A tracked orchard machine of 832 kg, loaded, rides on rollers inside its rubber tracks, and when it crosses a ridge one roller may carry half of that, 4.1 kN. Measured from the roller's middle, two sealed ball bearings of 25 x 52 x 15 mm sit on a fixed axle with their inner faces 38 mm out, and the beam's cheeks stand 54 mm out on each side; the axle is 90 mm above the ground and the track under it is 35 mm thick. The track's guide horns rise 24 mm from its inner face and reach 30 mm to each side of the middle, and the roller must keep the track on line in mud and grit, 2,000 rollers a year.

The axle's height less the track leaves a radius of 55 mm, so the rims are 110 mm across. The horns need a free path between them: a waist of 58 mm diameter and 66 mm length clears them by 2 mm in height and 3 mm at each side.

The two rims are 17 mm wide, with their middles 41.5 mm out. The bearings' middles lie at 45.5 mm, so the load passes almost straight into them and hardly bends the waist, whose wall is 6.5 mm.

The outer rings turn with the roller, so they are pressed into tight 52 mm seats against shoulders 3.5 mm high. The roller is 106 mm long, which leaves 1 mm to each cheek.

It is turned from C45 bar, which wears better than mild steel in grit, and painted. All its faces are round, so a lathe makes the whole piece.

The model, in FreeCAD:

```python
"""Roller."""

import FreeCAD as App
import Part
from FreeCAD import Vector

TIGHT = 0.012  # bearing seats: k5 on shafts, M7 in bores
ROLLER_R = 55
WHEEL_BEARING = 38  # from a wheel's middle to its bearings


def section(outside, inside, edge=0.5):
    """The half section of a turned piece about Z, from steps (diameter, from, to), with its corners chamfered."""
    points = [Vector(d / 2, 0, z) for d, *ends in outside for z in ends]
    points += [Vector(d / 2, 0, z) for d, *ends in inside for z in ends][::-1]
    cut = []
    for a, b, c in zip(points[-1:] + points[:-1], points, points[1:] + points[:1]):
        convex = (b - a).cross(c - b).y < 0
        if convex:
            cut += [b + (a - b).normalize() * edge, b + (c - b).normalize() * edge]
        else:
            cut.append(b)
    return Part.Face(Part.makePolygon(cut + cut[:1]))


def wheel_bore():
    return [(52 - TIGHT, -53, -WHEEL_BEARING), (45, -WHEEL_BEARING, WHEEL_BEARING), (52 - TIGHT, WHEEL_BEARING, 53)]  # M7: the outer rings turn


d = 2 * ROLLER_R
profile = section([(70, -53, -50), (d, -50, -33), (58, -33, 33), (d, 33, 50), (70, 50, 53)], wheel_bore(), 1)
roller = profile.revolve(Vector(0, 0, 0), Vector(0, 0, 1), 360)

result = roller
Part.show(result)
```
